A robot arm's shoulder shaft turns in two thin ball bearings, 30 × 37 × 4 mm, and each needs a support that keeps the arm's loads off the servo beside it. From the turntable's top and the arm's mid-plane, the shaft's axis is 44.75 mm up and the bearing lies between 24.5 and 28.5 mm out; the support has the space from 20 to 31 mm out, where the servo's horn begins, and the shaft passes through the bearing, 32 mm in diameter on its inner side. Two M3 threads in the 5 mm turntable are 53 mm apart fore and aft, 26 mm out, and screws may enter them by 4 mm at most because a steel plate lies beneath; the swing drive's peak of 20 N m puts about 380 N on each bearing fore and aft; 200 a year.

The load acts fore and aft, in the plane of the support, so an upright plate carries it well: 380 N × 45 mm = 17 N m on a stem 38 wide and 8 thick gives about 9 MPa.

The bearing's seat is bored to 36.985 for a press fit and leaves a 3.5 mm wall round it. It opens inward, and a 35 mm lip at the far side stops the outer ring at 28.5. The plate stands from 22 to 30 mm out, which leaves 1 mm to the servo's horn.

The feet are 62 long overall and 6 high. Each screw pulls 17 / 0.053 = 320 N on about 7.5 mm of foot, some 50 MPa. With M3 × 10 screws, 6 mm of foot also leaves exactly the 4 mm allowed in the turntable.

The outline is milled from 6061 plate and the seat bored, as its height sets the shaft's. The feet are drilled in a jig, then the piece is anodised with the seat plugged: a layer of 0.01 mm would narrow the bore by about as much, and the grip on the thin ring is only 0.015.

CAD program (FreeCAD, mm):

```python
"""Shoulder pedestal. Holds a shoulder bearing, which spares the servo the arm's loads. Flat: y = 0 is the turntable, z = 0 the inboard face.."""

import math
import FreeCAD as App
import Part
from FreeCAD import Vector

CLEAR = {2: 2.2, 2.5: 2.7, 3: 3.4, 4: 4.5, 5: 5.5, 6: 6.6, 8: 9, 12: 13}  # clearance holes
SERVO_TAIL = 44.75
SEAT_GRIP = 0.015
SHOULDER_BEARING = (30, 37, 4)
BEARING_Y = 24.5
PEDESTAL_Y, PEDESTAL_T, PEDESTAL_R, PEDESTAL_LIP = 22, 8, 22, 35
PEDESTAL_STEM, PEDESTAL_FOOT, PEDESTAL_FOOT_H, PEDESTAL_SCREWS = 38, 62, 6, 53  # the screws end short of the steel plate under the turntable


def both_sides(half):
    """An outline from one half, which is mirrored about x = 0."""
    return half + [Vector(-p.x, p.y, 0) for p in reversed(half)]


def tangent(point, centre, radius, side):
    """Where a line from a point touches a circle."""
    way = point - centre
    a = math.atan2(way.y, way.x) + side * math.acos(radius / way.Length)
    return centre + Vector(radius * math.cos(a), radius * math.sin(a), 0)


def round_ended(points, centre, radius):
    """An anticlockwise outline through the points, closed round a circle."""
    a, b = tangent(points[-1], centre, radius, 1), tangent(points[0], centre, radius, -1)
    chord = b - a
    out = Vector(chord.y, -chord.x, 0).normalize()
    arc = Part.Arc(a, centre + out * radius, b).toShape()
    return Part.Face(Part.Wire(Part.makePolygon([b, *points, a]).Edges + [arc]))


def turned(*outline):
    """A solid of revolution about z from its (radius, z) outline."""
    points = [Vector(x, 0, z) for x, z in outline]
    return Part.Face(Part.makePolygon(points + points[:1])).revolve(Vector(0, 0, 0), Vector(0, 0, 1), 360)


foot = [Vector(-PEDESTAL_STEM / 2, PEDESTAL_FOOT_H, 0), Vector(-PEDESTAL_FOOT / 2, PEDESTAL_FOOT_H, 0), Vector(-PEDESTAL_FOOT / 2, 0, 0)]
r, lip, seat = (SHOULDER_BEARING[1] - SEAT_GRIP) / 2, PEDESTAL_LIP / 2, BEARING_Y + SHOULDER_BEARING[2] - PEDESTAL_Y
centre = Vector(0, SERVO_TAIL, 0)

part = round_ended(both_sides(foot), centre, PEDESTAL_R).extrude(Vector(0, 0, PEDESTAL_T))
corners = [
    e for e in part.Edges
    if abs(abs(e.CenterOfMass.x) - PEDESTAL_STEM / 2) < 1e-3 and abs(e.CenterOfMass.y - PEDESTAL_FOOT_H) < 1e-3
]
part = part.makeFillet(3.5, corners)

# the bearing's seat, with its lead-in
bore = turned((0, 0), (r + 0.5, 0), (r, 0.5), (r, seat), (lip, seat), (lip, PEDESTAL_T), (0, PEDESTAL_T))
part = part.cut(bore.translated(centre))

for x in (-PEDESTAL_SCREWS / 2, PEDESTAL_SCREWS / 2):
    part = part.cut(Part.makeCylinder(CLEAR[3] / 2, 2 * PEDESTAL_FOOT_H, Vector(x, 0, PEDESTAL_T / 2), Vector(0, 1, 0)))

result = part
Part.show(result)
```
